Design the sheet from which a servo motor's stator pack is stacked. The pack is 45 mm long and works with a ten-pole magnet rotor at 3000 rpm, up to 5000 rpm at the top.

- Rotor: 62 mm across, with a running gap of 0.5 mm.
- Housing: aluminium, bored 120 H7. It is heated to 150 C to take the pack, and must still grip it at 120 C without a key.
- Winding: twelve coils, one round each tooth, wound from the bore by a needle 2.6 mm wide with 0.35 mm of play on each side. Film 0.25 mm thick lines both walls of each slot and its mouth.
- End insulators: each has a 2.3 mm peg on a 113 mm circle, in line with its tooth.
- Neighbouring sheets must be insulated from each other.
- Needed: 1.8 million sheets a year, at low cost.

Ten poles at 3000 rpm make the field alternate at 250 Hz, so the core must be thin, insulated sheet. I take 0.5 mm M400-50A with a phosphate coat. Sheet of 0.35 mm would lose less, but needs 129 strokes a pack instead of 90. A progressive die makes the whole shape.

The bore is 63 mm, for the gap. The outside is 120.18 mm: of that 0.18 mm of grip, 0.14 mm is lost at 120 C, and H7 may take another 0.035 mm. That leaves under 0.01 mm at worst, so the hot grip is to be tested.

The needle and its play need 3.3 mm. With two films, the slot mouth becomes 3.8 mm. The teeth are 9.5 mm wide. Each tooth's flux splits two ways in the outer ring, which therefore needs 4.75 mm; it has 5.2 mm at its narrowest, behind the slots. Holes of 2.5 mm take the pegs, where the ring is widest.

The model, in CadQuery:

```python
"""Stator lamination."""

from math import cos, radians, sin, tan
import cadquery as cq

STATOR_SEAT = 120
TEETH, STATOR_BORE = 12, 63
SHRINK_FIT = 0.18  # the housing is heated to 150 C to take the pack, and grips it to 120 C even with its bore at the top of H7
STATOR_D, HALF_PITCH = STATOR_SEAT + SHRINK_FIT, 180 / TEETH
SHEET = 0.5
TOOTH_W, TOOTH_FROM, TOOTH_TO = 9.5, 34, 53
PEG_CIRCLE, PEG_HOLE = 113, 2.5
NEEDLE_W, NEEDLE_PLAY = 2.6, 0.35
LANE = NEEDLE_W + 2 * NEEDLE_PLAY  # stays free through the lined mouth and between the finished coils
LINER_T = 0.25
SLOT_MOUTH = LANE + 2 * LINER_T
TOOTH_ANGLES = [90 + (k + 0.5) * 360 / TEETH for k in range(TEETH)]


def polar(r, angle):
    return r * cos(radians(angle)), r * sin(radians(angle))


def spun(point, angle):
    """A corner (x, y) turned about the axis."""
    c, s = polar(1, angle)
    return point[0] * c - point[1] * s, point[0] * s + point[1] * c


def lean(height, angle):
    return height * tan(radians(angle))


def lane_edge(x, width):
    """How far from a tooth's centre line, at x along it, a lane of that width begins."""
    return lean(x, HALF_PITCH) - width / 2 / cos(radians(HALF_PITCH))


def slot_wall(start):
    """The corners of a slot that lies along +x: from start in one side of its mouth round to the other."""
    flank = TOOTH_W / 2
    tooth = ((TOOTH_FROM, lane_edge(TOOTH_FROM, SLOT_MOUTH)), (TOOTH_FROM, flank), (TOOTH_TO, flank))
    half = [(start, -SLOT_MOUTH / 2), *(spun(c, -HALF_PITCH) for c in tooth)]
    return [*half, (TOOTH_TO / cos(radians(HALF_PITCH)), 0), *((x, -y) for x, y in half[::-1])]


def in_mouth(edge):
    c = edge.Center()
    return abs(c.y) < SLOT_MOUTH and c.x < TOOTH_TO


SLOT_ANGLES = [a - HALF_PITCH for a in TOOTH_ANGLES]
PEG_HOLES = [polar(PEG_CIRCLE / 2, a) for a in TOOTH_ANGLES]

# A slot along +x, open to the bore
slot = (
    cq.Workplane("XY")
    .polyline(slot_wall(STATOR_BORE / 2 - 2.5))
    .close()
    .extrude(SHEET)
)
slot = slot.edges("|Z").filter(in_mouth).fillet(0.3)
slot = slot.edges("|Z").filter(lambda e: not in_mouth(e)).fillet(0.5)

# The strip is non-oriented electrical steel to EN 10106, under an insulating phosphate coat
sheet = (
    cq.Workplane("XY")
    .circle(STATOR_D / 2)
    .circle(STATOR_BORE / 2)
    .pushPoints(PEG_HOLES)
    .circle(PEG_HOLE / 2)
    .extrude(SHEET)
)
for angle in SLOT_ANGLES:
    sheet = sheet.cut(slot.rotate((0, 0, 0), (0, 0, 1), angle))

result = sheet
```
